Each track wheel of an underwater robot has two plastic discs, one at each end of a turning axle. This part joins a disc to the axle. 20 per robot, 1,200 a year.

Distances are from the wheel's middle, outward.

- Axle: 19.96 mm in diameter, ending at 43.5, with an M6 screw and a cap, 34 mm across, that press inward on this part.
- Inside it, a hardened ring of 20 mm bore and 25 mm outside ends at 27.5. The screw's force must reach that ring without passing through plastic, which creeps.
- Disc: acetal, bore 28 mm from 33 to 44, with a recess 48.4 mm wide from 30 to 33.
- The fixed hub ends at 29 and has a mouth of 47 mm. A rubber shaft seal inside ends at 26.9, and grit must be kept from it.
- Load: 460 N radially per disc on the sprung wheels with the suspension shut. On the front wheel that turns the track round, about 2.2 kN per disc when the robot pulls its hardest in reverse. The track's guide horns run between the two discs, so side thrust pushes a disc outward.

The screw's force has to bypass the acetal, so the sleeve is a solid metal path from 27.5 to 44.2 mm. It stands 0.7 mm beyond the axle's end, so the cap presses on the sleeve and not on the axle. The cap also laps the disc, which ends at 44 mm. If the sleeve ended there too, a disc that is slightly too long would take the screw's force, so the sleeve stands 0.2 mm proud of it. From 33 mm outward the sleeve measures 11.2 mm, held within ±0.05 mm. The disc's designer is asked to hold its 11 mm from there as closely, which leaves 0.1 to 0.3 mm between disc and cap.

The disc is pressed on a straight knurl, 28.08 mm before the knurl is raised, in a bore of 28. The knurl's ridges bite into the plastic and stop it from turning. At 2.2 kN the pressure is 2,200 / (28 × 11) = 7.1 MPa, well below acetal's strength. A flange of 48 mm fills the disc's recess and stops the disc as it is pressed on. Side thrust pushes the disc the other way, off the flange; there the cap stops it after 0.3 mm at most, as it laps the disc by 3 mm all round.

The inner end is a boss of 46 mm that reaches 1.5 mm into the hub's mouth with 0.5 mm of clearance all round. That narrow, turned path keeps coarse grit off the seal.

Every surface is round, so it is turned from 6061 bar, knurled, parted off, faced and hard anodised.

The part in FreeCAD (millimetres):

```python
"""Wheel sleeve."""

import math
import FreeCAD as App
import Part
from FreeCAD import Vector

WEB_INNER = 30
WEB_OUTER = 44
SLEEVE_PROUD = 0.2  # of the disc, so that the cap clamps the sleeve alone
SLEEVE_BORE, SLEEVE_DIAMETER, SLEEVE_FLANGE = 20, 28, (48, 3)
KNURL_GRIP = 0.08  # of a sleeve in its disc, before the knurl is raised
SEAL_SLEEVE_END = 27.5
WHEEL_BEARING = (20, 47, 14)


def toward(a, b, length):
    return tuple(p + (q - p) * length / math.dist(a, b) for p, q in zip(a, b))


def half_section(*corners):
    """Corners (r, z) of a turned piece; a third number chamfers that corner."""
    points = []
    for before, corner, after in zip(corners[-1:] + corners[:-1], corners, corners[1:] + corners[:1]):
        here = corner[:2]
        points += [toward(here, before[:2], corner[2]), toward(here, after[:2], corner[2])] if len(corner) > 2 else [here]
    return points


def upright(points):
    """A half section, ready to be revolved about z."""
    corners = [Vector(r, 0, z) for r, z in points]
    return Part.Face(Part.makePolygon(corners + corners[:1]))


SLEEVE_SHOULDER = WEB_INNER + SLEEVE_FLANGE[1]
SLEEVE_BOSS = WHEEL_BEARING[1] / 2 - 0.5
WHEEL_KNURL = SLEEVE_DIAMETER + KNURL_GRIP
SLEEVE_END = WEB_OUTER + SLEEVE_PROUD  # 11.2 from the shoulder, within 0.05 either way
SLEEVE_SECTION = half_section(
    (SLEEVE_BORE / 2, SEAL_SLEEVE_END, 0.3), (SLEEVE_BOSS, SEAL_SLEEVE_END, 0.3), (SLEEVE_BOSS, WEB_INNER), (SLEEVE_FLANGE[0] / 2, WEB_INNER, 0.3), (SLEEVE_FLANGE[0] / 2, SLEEVE_SHOULDER),
    (WHEEL_KNURL / 2, SLEEVE_SHOULDER), (WHEEL_KNURL / 2, SLEEVE_END, 0.5), (SLEEVE_BORE / 2, SLEEVE_END))

sleeve = upright(SLEEVE_SECTION).revolve(Vector(0, 0, 0), Vector(0, 0, 1), 360)

result = sleeve
Part.show(result)
```
